- Takes both ends of an open AT10 toothed belt, 25 mm wide, and ties them to a carriage.
- Datum: the saddle's top face, at the carriage's middle, on the belt's centre line. The belt runs with its teeth down, and the land between them lies 9.75 mm above the face.
- A table covers x ±90 mm. Its belt way is 29 mm wide with a roof at 11.75 mm, which keeps the belt down.
- The saddle has two M8 threads at x 114 mm, 20 mm to each side of the belt's line. A key can reach them there.
- A belt must be changed without lifting the table, which carries a whole bridge.
- Net pull: 1,500 N either way. One belt end sees up to 3,000 N: 1,500 N of pretension and, with the carriage near the drive, nearly the whole pull.
- 240 a year.

The table can't come off for a belt change, so the clamp has to slide out lengthwise with its screws beyond the table's cover. That gives a toothed bar with a crosswise head at one end.

The bar is 160 mm long, 25 mm wide and 9.75 mm high. It has sixteen AT10 gaps, eight for each belt end, so a tooth carries 3,000 / 8 = 375 N on average. The table's roof presses on the belt's back and no cover plate is needed.

The head is 56 x 20 x 6 mm, with two 9 mm holes at x 114. The strap that leads to it is 25 x 6 mm and sees 1,500 / 150 = 10 MPa. Two M8 screws at 12 kN each hold 4.8 kN by friction.

It is milled from S235, with a small bull-nose cutter for the gaps, then tumbled and zinc plated. At these stresses plain steel is ample.

The model, in CadQuery:

```python
"""Belt clamp. Takes both ends of a belt. With the belt slackened first and its two screws out, it slides from under the table, and the belt is changed with the bridge in place.

z = 0 lies 103 below the saddle's top face."""

import math
import cadquery as cq

MODULE_H = 135
EDGE = 3
RAIL_Z = 55
RAIL_20 = dict(w=20, h=17.5, waist=14.6, screw=5, sink=8.5, top=30, gap=4.6, block_w=44, block_l=77.5, steel_l=50.5, along=36, across=32, deep=6, port=32)
AT10 = dict(pitch=10, land=0.9, back=1.1, tooth=2.5, tip=5, root=7.3)
BELT_W = 25
AXIS_Z = MODULE_H / 2
PULLEY_D = 90.5
BELT_Z = AXIS_Z + PULLEY_D / 2  # the upper run's land
GAP_FLOOR, GAP_DEPTH, GAP_FLANK = 5.1, 2.6, 25  # AT10 tooth gap
SADDLE_T = 18
SADDLE_Z = RAIL_Z + RAIL_20["top"]
NECK_Z = SADDLE_Z + SADDLE_T
CLAMP_L, CLAMP_HEAD_X, CLAMP_HEAD_L, CLAMP_HEAD_W, CLAMP_HEAD_T, CLAMP_PITCH, CLAMP_R = 160, 114, 20, 56, 6, 40, 7  # eight teeth for each end of the belt
CLEAR = {3: 3.4, 4: 4.5, 5: 5.5, 6: 6.6, 8: 9}


def tooth_gap():
    """The cutter for an AT10 gap across the belt; it opens toward +z, with the land at z = 0."""
    mouth = GAP_FLOOR / 2 + (GAP_DEPTH + 1) * math.tan(math.radians(GAP_FLANK))
    return (
        cq.Workplane("XZ")
        .polyline([(-mouth, 1), (mouth, 1), (GAP_FLOOR / 2, -GAP_DEPTH), (-GAP_FLOOR / 2, -GAP_DEPTH)])
        .close()
        .extrude(BELT_W, both=True)
        .val()
    )


gap = tooth_gap()
gaps = (
    cq.Workplane("XY", origin=(0, 0, BELT_Z))
    .rarray(AT10["pitch"], 1, CLAMP_L // AT10["pitch"], 1)
    .eachpoint(lambda loc: gap.moved(loc), useLocalCoordinates=True)
)
clamp = (
    cq.Workplane("XY", origin=(0, 0, NECK_Z))
    .box(CLAMP_L, BELT_W, BELT_Z - NECK_Z, centered=(True, True, False))
    .cut(gaps)
)

neck = cq.Workplane("XY", origin=(0, 0, NECK_Z)).box(CLAMP_HEAD_X, BELT_W, CLAMP_HEAD_T, centered=(False, True, False))
corner_x = CLAMP_HEAD_X - CLAMP_HEAD_L / 2
head = (
    cq.Workplane("XY", origin=(CLAMP_HEAD_X, 0, NECK_Z))
    .box(CLAMP_HEAD_L, CLAMP_HEAD_W, CLAMP_HEAD_T, centered=(True, True, False))
    .edges("|Z")
    .fillet(EDGE)
    .union(neck)
    .edges("|Z")
    .edges(
        cq.selectors.BoxSelector(
            (corner_x - 1, -BELT_W / 2 - 1, NECK_Z),
            (corner_x + 1, BELT_W / 2 + 1, NECK_Z + CLAMP_HEAD_T),
        )
    )
    .fillet(CLAMP_R)
    .faces(">Z")
    .workplane(origin=(CLAMP_HEAD_X, 0, NECK_Z + CLAMP_HEAD_T))
    .rarray(1, CLAMP_PITCH, 1, 2)
    .hole(CLEAR[8])
)

result = clamp.union(head)
```
